This open-topped housing holds a robot station's electronics, 50 W of heat, in a dry room. We need 120 a year.

Datum: middle of the tray's front edge, on its top; x back, y along, z up. Room: x 74 to 274, height 80, lid included.

- Tray screws: M5 (256, ±215); M3 (95, ±235), (105, 80).
- M3 standoffs: (172.7/247.3, −42/82), (136, ±52), (222, 159/231), (103, −69/−121/−139/−191), (123/249, −93/−158/−223).
- Rear: ports 100 x 26 at y 20, z 25; inlet 21 x 10.5 at y −125, z 49, screws 30 apart; M12 gland at y −62, z 43.
- End at −y: 60 mm fan at x 228, z 40, holes 50 square.
- Both ends: USB-A plugs pass at x 112, z 35; a split grommet for a 20 mm hole follows.
- Front: hand access 104 x 54, centre z 36, cover screws y ±61, z 28; 13 x 5.2 plugs pass at y ±250, z 36; a split grommet for an upright 22 x 7 slot follows.
- Lid screws, front and rear: M3, y ±124/±253, z 68.5.

Nearly every feature is a hole in a flat face, so I cut one blank of 1.2 mm DC01 steel by laser and fold up four walls. At 120 a year it needs no special tooling. The corner seams stay open, which saves welding.

The body measures 190.6 x 533.6 mm and its walls stand 73.6 mm high, so the lid's lips can close outside it.

A 1.2 mm sheet holds little more than two turns of an M3 thread. The lid, cover and standoff points are therefore 4.2 mm holes for clinched nuts and standoffs.

For a 10 K rise, 50 W needs about 4.1 litres of air a second. Ten front slots of 4 x 44 mm and two of 4 x 22 mm give about 1,900 mm², so the air enters at 2.2 m/s. The fan blows behind ring slots 2.6 mm wide, held by a cross of 2 mm spokes. The rims of slots and windows are broken by 0.25 mm, as cables and hands pass there. The two 20 mm cable holes stay square, as grommets cover their rims.

CAD program (CadQuery, mm):

```python
"""Box body. Here z = 0 lies 25 below the tray's top, from which the brief measures."""

import math
import cadquery as cq

CLEAR = {2: 2.4, 2.2: 2.6, 3: 3.4, 4: 4.5, 5: 5.5, 6: 6.6}
CLINCH_HOLE = 4.2
EDGE_BREAK = 0.25  # brushed on the cut edges of tray and box
TRAY_X = 270
TRAY_TOP = 25
REAR_RAIL_X = 256
BOX_FRONT, BOX_Y, BOX_TOP, BOX_T = 77, 536, 101, 1.2
BOX_X, BOX_MID = TRAY_X - BOX_FRONT, (TRAY_X + BOX_FRONT) / 2
BODY_H = BOX_TOP - TRAY_TOP - 2 * BOX_T
LID_SCREW_Y = (124, 253)
LID_SCREW_Z = 93.5
VENT_Y, VENT_PITCH, VENTS, VENT_W, VENT_Z = 132, 20, 5, 4, (44, 88)
SHORT_VENT = (230, 66, 88)
LEAD_SLOT = (250, 61, 22, 7)
SIDE_HOLE = (112, 60, 20)
HATCH_OPENING = (104, 34, 88)
HATCH_SCREW = (61, 53)
FAN_X = 228
FAN_Z = 65
FAN = 60
FAN_HOLES = 50
GRILLE = (5.5, 4.4, 6, 2.6, 2)
FLOOR_BOLTS, FLOOR_SCREWS = (-215, 215), [(95, -235), (95, 235), (105, 80)]
STANDOFF_H, EAR = 6, (8, 2)
DECK = TRAY_TOP + STANDOFF_H
COMPUTER, HUB = ((210, 20), (112, 116, 38)), ((136, 0), (28, 96, 16))
CONVERTER, ADAPTER = ((222, 195), (58, 64, 24)), (20, 44, 11)
ADAPTERS = [(103, -95), (103, -165)]
BOARD_AT = (186, -158)
BOARD_HOLES = (63, 65)
REAR_PORTS, INLET_AT, INLET, INLET_SCREWS, GLAND_AT, GLAND_D = (100, 26), (-125, 74), (21, 10.5), 30, (-62, 68), 12


def corners(size, centre=(0, 0)):
    return [(centre[0] + i * size[0] / 2, centre[1] + j * size[1] / 2) for i in (-1, 1) for j in (-1, 1)]


def drill(wall, spots, diameter):
    """Round cutters through one sheet, from a workplane on its face."""
    return wall.pushPoints(spots).circle(diameter / 2).extrude(BOX_T)


def upright_slot(wall, y, z0, z1, width):
    return wall.pushPoints([(y, (z0 + z1) / 2)]).slot2D(z1 - z0, width, 90).extrude(BOX_T)


def window(x, centre, size, radius):
    """A cutter with rounded corners for the front or rear wall, whose lower x face is at x."""
    return (
        cq.Workplane("XY")
        .box(BOX_T, size[0], size[1])
        .edges("|X")
        .fillet(radius)
        .translate((x + BOX_T / 2, centre[0], centre[1]))
    )


def flange(plane, edge, height, thickness, length, brushed):
    """A wall folded up from a floor whose underside is z = 0, with an inside radius of one thickness.
    plane: looks along the fold; edge: the wall's outer face; length: its stretch along the plane's normal;
    brushed: the break on its cut edges."""
    r = 2 * thickness
    fold, c = edge - r, math.sqrt(0.5)
    wall = (
        cq.Workplane(plane)
        .workplane(offset=-length / 2)
        .moveTo(fold, 0)
        .threePointArc((fold + r * c, r - r * c), (edge, r))
        .lineTo(edge, height)
        .lineTo(edge - thickness, height)
        .lineTo(edge - thickness, r)
        .threePointArc((fold + thickness * c, r - thickness * c), (fold, thickness))
        .close()
        .extrude(length)
    )
    return (
        wall.edges()
        .filter(lambda e: e.geomType() == "CIRCLE" or (e.Center().z > r + 0.01 and e.Length() > thickness + 0.01))
        .chamfer(brushed)
    )


def pan(size_x, size_y, thickness, height, brushed):
    """A floor with four walls and open corner seams, about its centre."""
    x, y = size_x / 2 - 2 * thickness, size_y / 2 - 2 * thickness
    end = flange("YZ", size_y / 2, height, thickness, 2 * x, brushed)
    long = flange("XZ", size_x / 2, height, thickness, 2 * y, brushed)
    return (
        cq.Workplane("XY")
        .box(2 * x, 2 * y, thickness, centered=(True, True, False))
        .union(end)
        .union(end.mirror("XZ"))
        .union(long)
        .union(long.mirror("YZ"))
    )


def brush_windows(body, brushed):
    """The rims of slots and windows; round holes stay square."""
    rims = [e for face in body.faces("%PLANE").vals() for rim in face.innerWires() for e in rim.Edges()]
    return body.newObject(rims).chamfer(brushed)


BOX_BOLTS = [(REAR_RAIL_X, y) for y in FLOOR_BOLTS]


def ears(unit, count=2):
    """Where a bought unit's ears lie on its standoffs."""
    (x, y), size = unit
    return [(x + dx, y + s * (size[1] + EAR[0]) / 2) for s in (-1, 1) for dx in ((0,) if count == 2 else (-size[0] / 3, size[0] / 3))]


UNIT_EARS = ears(COMPUTER, 4) + ears(HUB) + ears(CONVERTER) + [e for at in ADAPTERS for e in ears((at, ADAPTER))]
BOARD_SCREWS = [(i * BOARD_HOLES[0], j * BOARD_HOLES[1]) for i in (-1, 1) for j in (-1, 0, 1)]
BOARD_POSTS = [(BOARD_AT[0] + x, BOARD_AT[1] + y) for x, y in BOARD_SCREWS]
FRONT_WALL, REAR_WALL, END_WALL = BOX_FRONT + BOX_T, TRAY_X - BOX_T, BOX_Y / 2 - BOX_T

LID_SCREWS = [(s * y, LID_SCREW_Z) for s in (-1, 1) for y in LID_SCREW_Y]
HATCH_SCREWS = [(s * HATCH_SCREW[0], HATCH_SCREW[1]) for s in (-1, 1)]
FAN_SCREWS = corners((FAN_HOLES, FAN_HOLES), (FAN_X, FAN_Z))
INLET_HOLES = [(INLET_AT[0] + s * INLET_SCREWS / 2, INLET_AT[1]) for s in (-1, 1)]


def make_box_body(brushed=EDGE_BREAK):
    first, pitch, rings, slot, spoke = GRILLE
    # each sheet lies on the positive side of its workplane
    front = cq.Workplane("YZ", origin=(FRONT_WALL, 0, 0))
    rear = cq.Workplane("YZ", origin=(REAR_WALL - BOX_T, 0, 0))
    fan_end = cq.Workplane("XZ", origin=(0, -END_WALL + BOX_T, 0))
    far_end = cq.Workplane("XZ", origin=(0, END_WALL, 0))
    floor = cq.Workplane("XY", origin=(0, 0, TRAY_TOP))

    body = pan(BOX_X - 2 * BOX_T, BOX_Y - 2 * BOX_T, BOX_T, BODY_H, brushed).translate((BOX_MID, 0, TRAY_TOP))

    # front wall: vents, lead slots and hatch
    for s in (-1, 1):
        for k in range(VENTS):
            body = body.cut(upright_slot(front, s * (VENT_Y + k * VENT_PITCH), *VENT_Z, VENT_W))
        body = body.cut(upright_slot(front, s * SHORT_VENT[0], *SHORT_VENT[1:], VENT_W))
        body = body.cut(
            upright_slot(front, s * LEAD_SLOT[0], LEAD_SLOT[1] - LEAD_SLOT[2] / 2, LEAD_SLOT[1] + LEAD_SLOT[2] / 2, LEAD_SLOT[3])
        )
    width, z0, z1 = HATCH_OPENING
    body = body.cut(window(FRONT_WALL, (0, (z0 + z1) / 2), (width, z1 - z0), 3))

    # rear wall: computer ports and power inlet
    body = body.cut(window(REAR_WALL - BOX_T, (COMPUTER[0][1], DECK + COMPUTER[1][2] / 2), REAR_PORTS, 2))
    body = body.cut(window(REAR_WALL - BOX_T, INLET_AT, (INLET[0] + 0.4, INLET[1] + 0.4), 1))

    # fan grille
    spokes = (
        cq.Workplane("XY")
        .box(FAN, 4 * BOX_T, spoke)
        .union(cq.Workplane("XY").box(spoke, 4 * BOX_T, FAN))
        .translate((FAN_X, -END_WALL, FAN_Z))
    )
    for k in range(rings):
        ring = (
            cq.Workplane("XZ", origin=(FAN_X, -END_WALL + BOX_T, FAN_Z))
            .circle(first + k * pitch + slot / 2)
            .circle(first + k * pitch - slot / 2)
            .extrude(BOX_T)
        )
        body = body.cut(ring.cut(spokes))

    body = brush_windows(body, brushed)

    for end in (fan_end, far_end):  # for the wrist cameras' cables
        body = body.cut(drill(end, [SIDE_HOLE[:2]], SIDE_HOLE[2]))
    return (
        body.cut(drill(rear, [GLAND_AT], GLAND_D + 0.3))
        .cut(drill(fan_end, FAN_SCREWS, CLEAR[3]))
        .cut(drill(front, LID_SCREWS + HATCH_SCREWS, CLINCH_HOLE))
        .cut(drill(rear, LID_SCREWS, CLINCH_HOLE))
        .cut(drill(rear, INLET_HOLES, CLEAR[3]))
        .cut(drill(floor, UNIT_EARS + BOARD_POSTS, CLINCH_HOLE))
        .cut(drill(floor, BOX_BOLTS, CLEAR[5]))
        .cut(drill(floor, FLOOR_SCREWS, CLEAR[3]))
    )


result = make_box_body()
```
